Inside a robot's welded hull, a post on each side backs up the stub axle on which the middle of the running gear hangs.

- It stands on the floor against the inner face of a 3 mm steel wall. The deck's underside is 264 mm above the floor.
- The stub's shank, 30 mm across, comes through the wall with its axis 226 mm above the floor. It ends 35 mm inside the wall's inner face and must be welded there as well.
- A cross member 50 mm wide and 15 high butts against the post's foot.
- Worst load: 4 kN upward on the stub, 105 mm outside the wall's outer face.
- The hull is painted after welding. 120 a year.

The load acts 123 mm from the post's axis and puts 492 N m into it. A closed section resists that with little weight, and its two faces grip the shank at two places. I use S235 tube, 50 x 30 x 2 mm, sawn to length. The 50 mm face matches the cross member, and the 30 mm depth leaves 5 mm of shank standing out inside for the weld.

The two faces, 28 mm apart, take the moment as a couple of 17.6 kN, and half the load brings the outer one to 19.6 kN. Averaged round a 30 mm shank that is some 104 MPa in the 2 mm wall. Bending in the full tube is at most 172 MPa and the upward pull adds 14, against a yield of 235, before counting the hull wall welded along it; at the hole, the welded shank must make up for what is cut away.

The hole is milled through both faces in one go, 0.3 mm over the shank. At 256 mm the post ends 8 mm below the deck, so it can't hold the deck off the walls.

CAD program (build123d, mm):

```python
"""Middle post."""

from build123d import *

WELD_GAP = 0.3  # play of spigots and tabs that are welded in
FLOOR = 3
BELLY = 155
FLOOR_TOP = BELLY + FLOOR
MOUNTS = [(453, 284), (83, 384), (-286, 284)]  # stub axles that carry the side frames
POST_W, POST_D, POST_WALL, POST_L = 50, 30, 2, 256
STUB_SPIGOT = 30
stub_z = MOUNTS[1][1]

with BuildPart() as tube:
    with BuildSketch():
        RectangleRounded(POST_D, POST_W, 2 * POST_WALL)
        RectangleRounded(POST_D - 2 * POST_WALL, POST_W - 2 * POST_WALL, POST_WALL, mode=Mode.SUBTRACT)
    extrude(amount=POST_L)
    with Locations(Plane.YZ * Pos(0, stub_z - FLOOR_TOP)):
        Hole((STUB_SPIGOT + WELD_GAP) / 2)

result = tube.part
```
